- Forms one long edge of a mobile robot's load deck, under a bonded 1.5 mm rubber mat.
- Datum: robot's centre, x outward, y lengthwise; supports at z 0.
- Supports: a steel beam, x 272 to 375, y ±314, with M5 threads at x 322.5, y ±95 and ±280; a 14 mm post at x 322.5, y ±460, tapped M5.
- Neighbours: middle deck, edge at x 294, top at z 6; cover rims at x 379.5, and across the corners along x + y = 825 (likewise at -y); end covers at y ±526.5.
- The load should meet the rubber before the bare deck.
- Load: 500 N, anywhere between the supports. Shoes and crates scrape it.
- 120 a year.

Height comes first: 5 mm of strip and 1.5 mm of mat stand 0.5 mm above the middle deck, so a load meets the rubber.

The worst place is the free span from the beam's end to the post, 146 mm. There 500 N gives 18 Nm, over 80 x 5² / 6 = 333 mm³, or 55 N/mm². That is low for 6061-T6, and a laser-cut plate needs no stiffening.

The strip is 80 mm wide, from x 298 to 378, with its outer corners cut at 45° to follow the covers. This leaves 4 mm to the middle deck and 1.5 mm to the rims. Six countersunk M5 screws hold it, one at each support thread; their heads sink about 3 mm and leave 2 mm of full metal below. Black anodising protects the edges that the mat leaves bare.

The model, in FreeCAD:

```python
"""Deck strip."""

import FreeCAD as App
import Part
from FreeCAD import Vector

DECK_X = 378
DECK_Y = 525
DECK_CUT = 80
STRIP_W = 80
STRIP_T = 5
DECK_POST = (322.5, 460)
STRIP_SCREW_Y = (-280, -95, 95, 280)
CLEAR = {3: 3.4, 4: 4.5, 5: 5.5, 6: 6.6, 8: 9, 10: 11}  # ISO 273


def outline(points, height):
    """A plate through corners (u, v, radius), standing on z = 0."""
    corners = [Vector(u, v, 0) for u, v, radius in points]
    plate = Part.Face(Part.makePolygon(corners + corners[:1])).extrude(Vector(0, 0, height))
    for u, v, radius in points:
        middle = Vector(u, v, height / 2)
        edges = [e for e in plate.Edges if e.CenterOfMass.distanceToPoint(middle) < 0.001]
        plate = plate.makeFillet(radius, edges)
    return plate


def countersunk(shape, z, spots, size):
    """For ISO 10642 heads."""
    head, r = 1.12 * size + 0.1, CLEAR[size] / 2
    depth = head - r
    tools = []
    for u, v in spots:
        cone = Part.makeCone(r, head, depth, Vector(u, v, z - depth))
        shank = Part.makeCylinder(r, 20 - depth, Vector(u, v, z - 20))
        tools.append(cone.fuse(shank))
    return shape.cut(tools)


STRIP_PLAN = [(DECK_X - STRIP_W, -DECK_Y, 2), (DECK_X, DECK_CUT - DECK_Y, 8), (DECK_X, DECK_Y - DECK_CUT, 8), (DECK_X - STRIP_W, DECK_Y, 2)]
STRIP_SCREWS = [(DECK_POST[0], y) for y in (-DECK_POST[1], *STRIP_SCREW_Y, DECK_POST[1])]

part = outline(STRIP_PLAN, STRIP_T)
part = countersunk(part, STRIP_T, STRIP_SCREWS, 5)

result = part
Part.show(result)
```
